- The grip that the user pushes forward to load a pen-shaped hardness tester. It also hides the return spring.
- Datum: the shoulder of the end cap that closes its rear. The cap has an M11 x 0.5 stud reaching 6 mm forward of it.
- Stroke: 26.5 mm forward with the cap, against up to 14.5 N; hands may push with 100 N.
- Inside: a guide tube and a spring, both 9.9 mm across. The tube's end lies 60.8 mm ahead at rest and must stay covered.
- The housing begins 91 mm ahead at rest, and must not be touched at full stroke.
- Another part guides the motion; this one must not rub on the tube.
- Handled daily, sometimes with damp or dusty hands.
- 3,000 a year.

The length has a narrow window. It must exceed 60.8 mm to cover the tube's end at rest, and stay below 91 – 26.5 = 64.5 mm to miss the housing at full stroke. At 62 mm it overlaps by 1.2 mm and clears by 2.5 mm.

The 10.3 mm bore leaves 0.2 mm all round the tube and spring. With 13 mm outside, the wall is 1.35 mm. Twenty-three ring grooves, 0.45 mm deep, give the fingers hold and leave 0.9 mm of wall. They stop before the wider bore at the thread, so the two never thin the same place.

It is turned from 6061, light in the hand, then polished and clear anodised against sweat and scratches. The grooves have a 0.5 mm radius, which a round-nosed tool cuts directly.

CAD program (CadQuery, mm):

```python
"""Loading sleeve. Its front end lies on z = 0, and the end cap's shoulder meets it at z = 62."""

import cadquery as cq

CAP_THREAD = (11, 0.5)
EDGE = 0.3
SLEEVE_D = 13
SLEEVE_L = 62
GROOVES, GROOVE_AT, GROOVE_PITCH, GROOVE_R, GROOVE_DEPTH = 23, 19, 1.5, 0.5, 0.45
SLEEVE_BORE, SLEEVE_TAP_L, SLEEVE_CORE_L = 10.3, 7, 8.5  # clear of the tube: another part guides the motion


def core_d(thread):
    return thread[0] - thread[1]


grooves = (
    cq.Workplane("XZ")
    .pushPoints([(SLEEVE_D / 2 + GROOVE_R - GROOVE_DEPTH, GROOVE_AT + i * GROOVE_PITCH) for i in range(GROOVES)])
    .circle(GROOVE_R)
    .revolve(360, (0, 0, 0), (0, 1, 0))
)

sleeve = (
    cq.Workplane("XY")
    .circle(SLEEVE_D / 2)
    .extrude(SLEEVE_L)
    .faces("<Z").edges().chamfer(EDGE)
    .faces(">Z").edges().chamfer(EDGE / 3)
    .cut(grooves)
    .faces(">Z").workplane(origin=(0, 0, 0)).hole(SLEEVE_BORE)
    .faces("<Z").edges(cq.selectors.RadiusNthSelector(0)).chamfer(EDGE)
    .faces(">Z").workplane(origin=(0, 0, 0)).hole(core_d(CAP_THREAD), SLEEVE_CORE_L)
    .faces(">Z").workplane(origin=(0, 0, 0)).hole(CAP_THREAD[0], SLEEVE_TAP_L)
)

result = sleeve
```
